A sprung hinge in a rover's tail must stop dead when the tail is straight, and carry the driving thrust there. This part is that stop.

Datum: the hinge's pin. Plus is toward the arm, minus toward the tip; heights are above the pin.
- It lies on the arm's hinge leaf: 25 mm wide, reaching to +12 mm, top at 2.2 mm, with two M3 screws 15 mm apart at +6.5 mm.
- The tip's leaf has its top at the same height when straight, and folds downward. It must bear on this part.
- On the tip's leaf lie two washers, 7 mm in diameter, 15 mm apart at -6.5 mm.
- A spring anchor stands on this part, with a peg of 2.85 mm diameter at +9 mm on the centre line.
- Moment to be stopped: 0.33 N m.

Sand and dust; five a year.

The stop is a flat plate that bridges the pin: screwed down on one leaf, with a tongue over the other. It needs no bend, so it is laser-cut from 1.5 mm 304 stainless.

The tongue reaches 5 mm past the pin, which makes the force 330/5, about 66 N. It has to pass between the washers, which are 8 mm apart, so it is 7 mm wide. From the plate's edge, at -2.2 mm, the force has a 2.8 mm lever: 66 × 2.8 / 2.63 mm³ = 70 MPa. A polycarbonate tongue of this size would yield. Across the screw holes the plate sees about 110 MPa, which the steel also bears.

The body is as wide as the leaf, 25 mm, and runs from the leaf's end to just over the knuckles. It has two 3.4 mm screw holes and a 3 mm hole for the anchor's peg. All corners have a 1 mm radius, including the two where the tongue starts.

The part in CadQuery (millimetres):

```python
"""Knee stop. y = 0 is the hinge's pin, with plus toward the arm; z = 0 is the plate's underside, 2.2 mm above the pin. The tongue lies between the tip's washers."""

import cadquery as cq

M3_CLEAR = 3.4
HINGE_L = 25
HINGE_LEAF = 12
LEAF_T = 1.2
HINGE_PIN = 2
HINGE_PITCH, HINGE_REACH = 15, 6.5
KNUCKLE_R = HINGE_PIN / 2 + LEAF_T
KNEE_STOP_T, KNEE_STOP_REACH, KNEE_STOP_W = 1.5, 5, 7       # a steel plate on the arm's leaf, whose tongue stops the tip's
ARM_L = 54
PEG_D = 3
ARM_EYE_AT = ARM_L - 9


def row(count, pitch):
    return [(k - (count - 1) / 2) * pitch for k in range(count)]


stop = (
    cq.Workplane("XY")
    .moveTo(0, (HINGE_LEAF - KNUCKLE_R) / 2)
    .rect(HINGE_L, HINGE_LEAF + KNUCKLE_R)
    .extrude(KNEE_STOP_T)
    .moveTo(0, (HINGE_LEAF - KNEE_STOP_REACH) / 2)
    .rect(KNEE_STOP_W, HINGE_LEAF + KNEE_STOP_REACH)
    .extrude(KNEE_STOP_T)
    .edges("|Z")
    .fillet(1)
    .pushPoints([(x, HINGE_REACH) for x in row(2, HINGE_PITCH)])
    .circle(M3_CLEAR / 2)
    .cutThruAll()
    .pushPoints([(0, ARM_L - ARM_EYE_AT)])
    .circle(PEG_D / 2)
    .cutThruAll()
)

result = stop
```
